- Turns an upright stop bar through 90 degrees at the mouth of a tray lift.
- Datum: the bar's axis, at the top of its acetal bush flange, which is 36 mm across and lies against this part.
- The bar's 20 mm spindle ends 10 mm above the datum and is welded here.
- An air cylinder with 50 mm of stroke pushes with 480 N and pulls with 415 N. Its rod eye starts 10.2 mm above the datum, on a shoulder screw with an M8 thread 13 mm long.
- A rail lies 5 mm below the datum.
- At least 10 N·m at both ends of the swing.
- 40 a year, for a food area.

The stroke sets the radius. A 90-degree swing on 35 mm has a chord of 49.5 mm, just inside the cylinder's 50. With the swing centred, the weaker pull still gives 415 N x 35 mm x cos 45° = 10.3 N·m at either end.

The lever is laser-cut from 10 mm plate in 304. That thickness fills the space between bush and rod eye, and holds 10 mm of M8 thread. The screw's last 3 mm stay clear of the rail.

The hub is 40 mm across, so it covers the whole bush flange on which it turns. The arm is 24 mm wide, and at the hub's edge it sees about 8 MPa in its plane. The spindle hole is 20.2 mm, a slip fit for welding. Only the M8 hole is drilled and tapped afterwards, in a jig.

CAD program (build123d, mm):

```python
"""Gate lever."""

import math
from collections import namedtuple
from build123d import *

X, Y, Z = (1, 0, 0), (0, 1, 0), (0, 0, 1)
NZ = (0, 0, -1)
CUT = Mode.SUBTRACT
COARSE = {4: 0.7, 5: 0.8, 6: 1, 8: 1.25, 10: 1.5, 12: 1.75, 16: 2, 24: 3}
Bore = namedtuple("Bore", "at along d depth thread pitch", defaults=(0, None))


def taps(points, d, t):
    """Tapped holes through a plate that lies on z = 0."""
    return tuple(Bore((x, y, t), NZ, d, t, t) for x, y in points)


PLATE = 10
GATE_D = 20
BUSH_FLANGE = 36
LEVER = 35
LEVER_HOLES = taps([(LEVER, 0)], 8, PLATE)


def at(origin, z=Z, x=None):
    """The place whose z and x point along the given directions."""
    return Plane(origin, x_dir=x or (Y if z[0] else X), z_dir=z).location


def rod(start, along, d, length, mode=Mode.ADD):
    with Locations(at(start, along)):
        Cylinder(d / 2, length, align=(Align.CENTER, Align.CENTER, Align.MIN), mode=mode)


def core(hole):
    """The drill for a hole."""
    return round(hole.d - (hole.pitch or COARSE[hole.d]) + 0.001, 1) if hole.thread else hole.d


def drill(holes):
    for hole in holes:
        rod(hole.at, hole.along, hole.d, hole.thread or hole.depth, CUT)
        if 0 < hole.thread < hole.depth:
            r = core(hole) / 2
            rod(hole.at, hole.along, 2 * r, hole.depth, CUT)
            with Locations(at(hole.at, hole.along) * Pos(0, 0, hole.depth)):
                Cone(r, 0, r / math.tan(math.radians(59)), align=(Align.CENTER, Align.CENTER, Align.MIN), mode=CUT)


with BuildPart() as part:
    with BuildSketch():
        Circle(BUSH_FLANGE / 2 + 2)
        with Locations((LEVER / 2, 0)):
            SlotCenterToCenter(LEVER, 24)
        Circle(GATE_D / 2 + 0.1, mode=CUT)
    extrude(amount=PLATE)
    drill(LEVER_HOLES)

result = part.part
```
